The finger joints of a robotic hand are forks and tongues. A hardened 2.5 mm pin is fixed in the tongue and turns in the fork's two aluminium cheeks, which would wear without a bearing. This part is that bearing, one in each cheek.

- Cheek: 1.6 mm thick, with a 4.5 mm hole.
- Gap between the cheek's inner face and the tongue: 0.55 mm. The tongue must be kept central and must not rub on the cheek.
- Nothing may stand out beyond the cheek's outer face.
- Load: 50 N across the pin, swinging through about 80°, for 100,000 grasps.
- The two bearings of a joint must line up.
- Dry and indoors; 90 a year.

A slow swinging joint under 50 N suits a plain bearing, and phosphor bronze runs well on a hardened pin. The bush is turned from bar in one setting.

The body is 4.52 mm across for a press fit of 0.02 mm in the cheek's hole. A flange of 5.8 × 0.5 mm fills the 0.55 mm gap to the tongue, leaving 0.05 mm of play, so bronze and not aluminium guides the tongue sideways. The flange also stops the bush as it is pressed in from inside the fork. Overall length is 0.5 + 1.6 = 2.1 mm, flush with the outer face.

The finished bore is 2.53 mm. A bush turned to that size would leave the reamer only the squeeze of the fit, less than 0.02 mm, which is too little to line up a pair. So the bore is turned to 2.4 mm, as the model shows it, which gives the reamer another 0.13 mm to cut. The bore's chamfer is turned 0.265 mm deep, so that 0.2 mm of it is left after reaming. Each pair is reamed through after pressing, which lines the two up and removes the squeeze of the fit. Less the 0.2 mm chamfer, the pressure is 50 / (2.5 × 1.9) = 10.5 MPa.

The model, in CadQuery:

```python
"""Bush."""

import cadquery as cq

FINGER_W = 15
PIN_FIT = 2.53  # the finished bore: each pair is reamed through in line after pressing
BUSH_BORE = 2.4  # as turned
FORK_X = 5.9
BUSH_D, BUSH_PRESS, BUSH_FLANGE_D, BUSH_FLANGE_T = 4.5, 0.02, 5.8, 0.5
BUSH_L = BUSH_FLANGE_T + FINGER_W / 2 - FORK_X


def turned(profile):
    """Revolves (diameter, z) corners about the z axis."""
    return cq.Workplane("XZ").polyline([(d / 2, z) for d, z in profile]).close().revolve(360, (0, 0, 0), (0, 1, 0))


def flanged_bush(length):
    outside = BUSH_D + BUSH_PRESS
    return turned([(BUSH_BORE, 0), (BUSH_FLANGE_D, 0), (BUSH_FLANGE_D, BUSH_FLANGE_T), (outside, BUSH_FLANGE_T), (outside, length - 0.2), (outside - 0.4, length),
                   (PIN_FIT + 0.4, length), (BUSH_BORE, length - 0.2 - (PIN_FIT - BUSH_BORE) / 2)])


bush = flanged_bush(BUSH_L)

result = bush
```
